We need the plate that a palletizing arm's foot bolts down to, 500 a year. It sits on an upright S235 tube, 168 mm outside with a 10 mm wall, which we cut to suit your plate.

Datum: the centre of the upper face. The foot is 256 mm across. It has eight M12 screws on a 228 mm circle, the first at 22.5°, each reaching 20 mm below the face. Two 8 mm dowels sit on the same circle at 0° and 180°; they go 16 mm down and must stay put when the arm is lifted off. An 8 mm air hose comes up the middle through a rubber bush, 16.6 mm across and 8 mm high. The sheet-metal hood round the plate has a 282 mm opening.

The arm puts in 1,600 N m of bending from any side, or as much torque. The foot needs a flat face. Dry indoor use.

The plate has to be flat under the foot and joined to a steel tube, so it is S235, cut from 25 mm plate and welded on. Welding pulls it out of flat. The face is therefore ground afterwards, which leaves 24.5 mm, and the holes are drilled after welding too.

At 1,600 N m the most loaded screw pulls 4 × 1,600 / (8 × 0.228) = 3.5 kN. It sits 30 mm outside the tube. Over its 66 mm share of the weld circle that is 105 N m on 6,600 mm³, or 16 MPa. The thickness also gives each M12 its full 20 mm of thread in the plate, with no nuts to reach inside the hood.

The diameter is 280 mm: it carries the whole 256 mm foot and leaves 1 mm all round in the hood. The dowel holes are reamed 0.03 mm under size, so the pins stay in the plate. A plain 16 mm hole in the centre grips the hose bush.

The part in CadQuery (millimetres):

```python
"""Top plate."""

import cadquery as cq

PIN_PRESS = 0.03  # interference of a pin in its reamed hole
# circles of screws: pcd, count, thread, start
FOOT_BOLTS = (228, 8, 12, 22.5)
FOOT_DOWELS = (228, 2, 8, 0)
TOP_PLATE_D = 280
TOP_PLATE_T = 24.5
HOSE_BUSH = (16, 8)  # in the top plate: diameter, height


def drilled(plate, ring, press=0):
    """The plate with a through hole at each place of a ring's screws."""
    pcd, count, thread, start = ring
    holes = (
        cq.Workplane("XY")
        .polarArray(pcd / 2, start, 360, count)
        .circle((thread - press) / 2)
        .extrude(-TOP_PLATE_T)
    )
    return plate.cut(holes)


plate = cq.Workplane("XY").circle(TOP_PLATE_D / 2).circle(HOSE_BUSH[0] / 2).extrude(-TOP_PLATE_T)
plate = drilled(plate, FOOT_BOLTS)
plate = drilled(plate, FOOT_DOWELS, PIN_PRESS)

result = plate
```
